Cover the top of a conveyor's drive head, behind the sliding hood that carries the drive. Belt and chains run underneath, so the cover is a guard that may only come off with a tool.

Distances are in mm, forward from the rear top corner of the side walls. The walls are 424 apart over their outsides, with level upper edges. Inside each, flush with the edge, is a flat bar with M6 threads 196.5 from the middle, at 34 and 274. The next cover begins 1 behind the corner, down the incline.

The hood's roof passes over your part with its underside 3.5 above the walls. As the chains are tightened, its rear edge moves from 454 to 539, and no gap may open at any setting. Under the roof hangs the nut of a sensor, 4 high and 28 over its corners, with its middle 110 ahead of that edge and 100 to one side. Emulsion drips and splashes here for two shifts a day. Make it for 200 machines a year.

Nothing here calls for more than a flat plate: S235, 2 thick, laser-cut and painted, 420 x 549.

The hood sets both length and thickness. At the end of its travel the roof's rear edge is at 539, so the cover runs on to 549 and still lies 10 under it. It can't be longer: with the hood at 454, the corners of the sensor's nut reach back to 550, 1 ahead of the sheet. Between the walls' edges and the roof there are 3.5; a 2 mm sheet leaves 1.5 for paint and unevenness, where 3 mm would leave 0.5.

All four screws are in the rear half. An M6 head is 4 high and would hit the roof, but the foremost pair at 274 is 180 behind the hood's rearmost edge. The front of the sheet simply lies on the walls, and can be slid in under the hood.

The width stays 2 inside the walls' outer faces on each side, so no edge sticks out. Holes of 7 give the screws 1 of play against welding errors in the threaded bars.

The part in OpenSCAD (millimetres):

```openscad
// Head cover. It lies on the walls' upper edges at z = 0; their rear top corner is at y = BROW_Y, and forward is -y.

$fn = 96;

SHEET = 3;
CORNER_R = 3;
HALF = 212;  // half of the width outside
INSIDE = HALF - SHEET;
BROW_Y = 104;
COVER_T = 2;
COVER_HALF = HALF - 2;
COVER_HOLE = 7;
COVER_FRONT = -445;
COVER_STRIP = 25;
COVER_SCREW_X = INSIDE - COVER_STRIP / 2;
HEAD_COVER_SCREWS = [-170, 70];
SIDES = [1, -1];  // near, far
eps = 0.01;

module rectangle(u, v, radius) {
    translate([u[0] + radius, v[0] + radius])
        offset(r = radius)
            square([u[1] - u[0] - 2 * radius, v[1] - v[0] - 2 * radius]);
}

difference() {
    linear_extrude(COVER_T)
        rectangle([-COVER_HALF, COVER_HALF], [COVER_FRONT, BROW_Y], CORNER_R);

    for (side = SIDES, y = HEAD_COVER_SCREWS)
        translate([side * COVER_SCREW_X, y, -eps])
            cylinder(d = COVER_HOLE, h = COVER_T + 2 * eps);
}
```
